- Upper end of a refrigerant expansion tank. Gas enters through it, and a service valve stands on it.
- Datum: the tank's axis and the upper end face of the shell.
- Shell: stainless steel, 90 mm outside, bored to 86 mm for the first 9 mm.
- Service valve: brass, upright on the axis, with a 6 mm stem 28 mm long below its hexagon, which enters the part by 8 mm.
- Gas pipe: copper, 6 mm outside, comes down vertically 27 mm forward of the axis and enters the part by 8 mm.
- All three joints must be gas-tight.
- Pressure: 26 bar at cut-out; the part must bear 78 bar.
- Contents: refrigerant and ester oil, at room temperature or somewhat above.
- 120 a year are needed.

A flat end under 78 bar bends like a drumhead, so thickness matters most. I turn the cap from solid stainless steel 304, the shell's own material, so that the braze gap stays even while it is heated.

- **Thickness:** a 4 mm head and an 8 mm plug form one solid disc of 12 mm. Taken as freely supported, it sees 1.24 × 7.8 × 43² / 12² = 124 MPa at its centre. The valve's hole about doubles that to 250 MPa locally, still half of the steel's tensile strength of about 515 MPa. The head alone, at 4 mm, would see nine times the stress and fail.
- **Plug:** 85.9 mm across, which leaves 0.05 mm round it in the bore. It stops 1 mm short of the bore's end, so the rim seats on the shell.
- **Ports:** two straight 6.1 mm holes, one on the axis and one 27 mm forward. The 12 mm disc gives valve stem and pipe their full 8 mm of braze without added bosses.

The part in OpenSCAD (millimetres):

```openscad
// Tank top.

$fn = 192;

BRAZE = 0.1;  // a socket over its pipe
LIQUID = [6, 4.4];
TANK = [90, 85];
TANK_SEAT = 86;
TANK_INLET = [-27, 0];
CAP_T = 4;
CAP_PLUG = 8;
eps = 0.01;

// Holes through the cap.
module holes(points, d) {
    for (p = points)
        translate([p[0], p[1], -CAP_PLUG - eps])
            cylinder(d = d, h = CAP_PLUG + CAP_T + 2 * eps);
}

// Revolves a profile of [diameter, z] points.
module turned(profile) {
    rotate_extrude()
        polygon([for (p = profile) [p[0] / 2, p[1]]]);
}

// The end of a vessel: its plug points to -z.
module cap(outside, seat, head = CAP_T) {
    plug = seat - BRAZE;
    turned([
        [0, -CAP_PLUG],
        [plug - 1, -CAP_PLUG],
        [plug, 0.5 - CAP_PLUG],
        [plug, 0],
        [outside - 1, 0],
        [outside - 1, head - 0.5],
        [outside - 2, head],
        [0, head]
    ]);
}

difference() {
    cap(TANK[0], TANK_SEAT);
    holes([[0, 0], TANK_INLET], LIQUID[0] + BRAZE);
}
```
